A rotor motor needs a stand that also shelters its speed controller and takes away the controller's heat. From the point on the arm's axis below the motor (x outboard, z up), the stand sits on a flat saddle 52 mm wide at z = 22, from x = -72 to 35, with a slot 17 mm wide from x = -69 to -29 through which the controller's harness comes up, and is held from below by M4 screws at (-34 and 27, ±21.5) that rise 8 mm above it. The controller is 13 mm high, 33 mm wide from x = -64 to 30 and 45 mm wide from x = -28 to 21, with a 12.5 mm capacitor across it at x = -61, its axis 15 mm above the controller's underside, and has 9 mm holes through it for the heads of the motor's screws and a 13 mm pocket, 5 mm deep, in its top where the leads come in, and a gap 19 mm wide from its inboard end to x = -31 for the harness and its plugs; the motor, 92 mm across, has M4 threads on a 32 mm circle, pulls 190 N and twists with 8 N·m, and its three leads drop at x = -27. Rain and spray reach it; 900 a year.

I put the controller directly under the motor's seat, so the same metal carries the thrust and takes the heat. The housing is milled from one block of 6061-T6 and painted outside.

The bay is 14 mm high under a 4 mm roof, and the controller is bonded to that roof. The bay widens to 47 mm between the screws, which leaves 2.5 mm side walls. At the corners the metal stays solid, so the four screws get 8 mm of thread, twice their diameter.

The capacitor stands higher than the roof. A hood at the inboard end rises to z = 49 to cover it. It ends at x = -48, 2 mm clear of the motor's 46 mm radius.

The motor's screws go up through 4.5 mm holes in the roof before the controller is fitted. The leads pass through a 9 mm hole with a grommet. All bay corners have a 4.5 mm radius for the cutter.

The part in CadQuery (millimetres):

```python
"""Pod housing. The speed controller lies in its bay; the motor stands on its roof."""

import cadquery as cq

CLEAR = {3: 3.4, 4: 4.5, 5: 5.5, 6: 6.6}  # ISO 273 clearance holes
FLANGE_FILLET = 3.2
POD_W = 52
POD_CORNER = 4
SADDLE_Z = (3, 22)
CLAMP_AT = [(x, y) for x in (-34, 27) for y in (-21.5, 21.5)]
HOUSING_X, HOUSING_TOP, HOUSING_ROOF = (-58, 34), 40, 4
HOOD_X, HOOD_W, HOOD_TOP = (-77, -48), 40, 49
BAY_X, BAY_W, BAY_WIDE = (-69, 31), 34, 47  # the speed controller's room
PHASE_X = -27
PHASE_D = 9
MOTOR_PCD = 32


def block(x0, x1, width, z0, z1, r):
    """A box between these faces, centred on y = 0, its upright edges rounded by r."""
    return (
        cq.Workplane("XY", origin=((x0 + x1) / 2, 0, z0))
        .rect(x1 - x0, width)
        .extrude(z1 - z0)
        .edges("|Z")
        .fillet(r)
    )


CLAMP_DRILL = 14

low, roof = SADDLE_Z[1], HOUSING_TOP - HOUSING_ROOF
near, far = CLAMP_AT[0][0], CLAMP_AT[-1][0]

half = [
    (HOUSING_X[1], POD_W / 2, POD_CORNER),
    (HOUSING_X[0], POD_W / 2, 2),
    (HOUSING_X[0], HOOD_W / 2, FLANGE_FILLET),
    (HOOD_X[0], HOOD_W / 2, POD_CORNER),
]
part = (
    cq.Workplane("XY", origin=(0, 0, low))
    .polyline([(x, y) for x, y, r in half] + [(x, -y) for x, y, r in half[::-1]])
    .close()
    .extrude(HOUSING_TOP - low)
)
for x, y, r in half:
    part = (
        part.edges("|Z")
        .filter(lambda e: abs(e.Center().x - x) < 0.01 and abs(abs(e.Center().y) - y) < 0.01)
        .fillet(r)
    )

part = (
    part.union(block(*HOOD_X, HOOD_W, low, HOOD_TOP, POD_CORNER))
    .cut(block(*BAY_X, BAY_W, low, roof, 4.5))
    .cut(block(near + 5, far - 5, BAY_WIDE, low, roof, 4.5))
    .cut(block(BAY_X[0], HOOD_X[1] - 3, BAY_W, low, HOOD_TOP - 3, 4.5))
)

clamp_holes = cq.Workplane("XY", origin=(0, 0, low)).pushPoints(CLAMP_AT).circle(4 / 2).extrude(CLAMP_DRILL)
motor_holes = (
    cq.Workplane("XY", origin=(0, 0, roof))
    .polarArray(MOTOR_PCD / 2, 45, 360, 4)
    .circle(CLEAR[4] / 2)
    .extrude(HOUSING_ROOF)
)
phase_hole = cq.Workplane("XY", origin=(PHASE_X, 0, roof)).circle(PHASE_D / 2).extrude(HOUSING_ROOF)

result = part.cut(clamp_holes).cut(motor_holes).cut(phase_hole)
```
